In a rocking drone propeller, two of these blocks join the hub's plates and hang the hub on a 6 mm pin through the mast. The plates' inner faces are 14 mm apart, with the pin midway, and have M3 screw holes 12 mm either side of it. The pin turns in a polymer bush, 8 mm outside and 8 mm long, with a 1 mm flange towards the mast. Across the hub, the mast's flat lies 6.75 mm from the rotor's axis and a washer on the pin at 15.9 mm. The blade roots begin 25 mm from the pin. At full power the hub passes 200 N of lift and 7.9 N m of torque. With eight on each aircraft, 240 are made a year.

Torque loads this block more than lift does. The two blocks sit 23.7 mm apart, so 7.9 N m makes 333 N on each, against 100 N of lift. Together that is about 350 N, or 7 MPa in the bush.

The block is 34 × 8 × 14 mm, milled from 7075 plate, which keeps the plates' seats flat and parallel. Eight millimetres fills the space between the bush's flange and the washer and leaves the hub only slight side play. Its ends stay 8 mm clear of the blade roots.

The 8 mm bush seat is reamed right through and leaves 3 mm of metal above and below. Two 3.4 mm holes let long M3 screws clamp both plates on it.

The model, in CadQuery:

```python
"""Hub cheek."""

import cadquery as cq

CLEAR = {2.5: 2.9, 3: 3.4, 4: 4.5, 5: 5.5, 6: 6.6}  # ISO 273 clearance holes
SIDES = (1, -1)
HUB_GAP = 14
CHEEK_L = 34
CHEEK_T = 8
CHEEK_SCREW_X = 12


result = (
    cq.Workplane("XY")
    .box(CHEEK_L, CHEEK_T, HUB_GAP)
    .edges("|Z")
    .fillet(3)
    .cut(
        cq.Workplane("XY")
        .pushPoints([(s * CHEEK_SCREW_X, 0) for s in SIDES])
        .circle(CLEAR[3] / 2)
        .extrude(HUB_GAP, both=True)
    )
    .cut(cq.Workplane("XZ").circle(8 / 2).extrude(CHEEK_T, both=True))
)
```
